Six flush doors on a furnace each need something to close against. The piece is welded by one edge to the steel frame at the border of the doorway and reaches into the opening, its front 20 mm behind the door's outer face. The door's folded rim, 1.5 mm thick, lands on it 3 to 4 mm from the frame, with up to 300 N when slammed. On four of the doors it also carries a safety switch, 36 long and 14 wide, lying along the frame with its middle 26 mm out, held by two M3 screws 22 mm apart that reach 4 mm past its base. All six should be alike: 900 a year.

A plain tab does both jobs: 50 x 36 mm, cut from 3 mm S235 steel, which welds readily to the frame.

The switch sets the outline. Its far side lies 26 + 7 = 33 mm from the frame, so the tab reaches 36 mm. Its length of 36 mm leaves 7 mm at each end of a 50 mm tab.

The slam is mild, because the rim lands close to the weld. At most 300 N x 4.8 mm = 1.4 N m acts on a section of 50 x 3.04 mm, which gives about 19 MPa.

Thickness is really chosen for the threads: 3 mm holds six turns of M3, so no nuts are needed behind. All six get the threads, since one part for every door is simpler than two. The tab is laser cut, tapped, welded on and powder coated with the frame, with its threads plugged, since powder in them would keep the screws out.

CAD program (FreeCAD, mm):

```python
"""Door stop."""

import FreeCAD as App
import Part
from FreeCAD import Vector

UP = Vector(0, 0, 1)


def pair(middle, apart):
    return (middle - apart / 2, middle + apart / 2)


STRAP = 3.04
STOP_W, STOP_H = 50, 36  # tab behind a door's edge
SWITCH_Y = 26  # from the welded edge to the middle of the safety switch
SWITCH_SCREWS = [Vector(x, SWITCH_Y, -STRAP) for x in pair(0, 22)]
SCREW_M = 3

stop = Part.makeBox(STOP_W, STOP_H, STRAP, Vector(-STOP_W / 2, 0, -STRAP))

# Tapped holes: both go through the tab
for place in SWITCH_SCREWS:
    stop = stop.cut(Part.makeCylinder(SCREW_M / 2, STRAP, place, UP))

result = stop
Part.show(result)
```
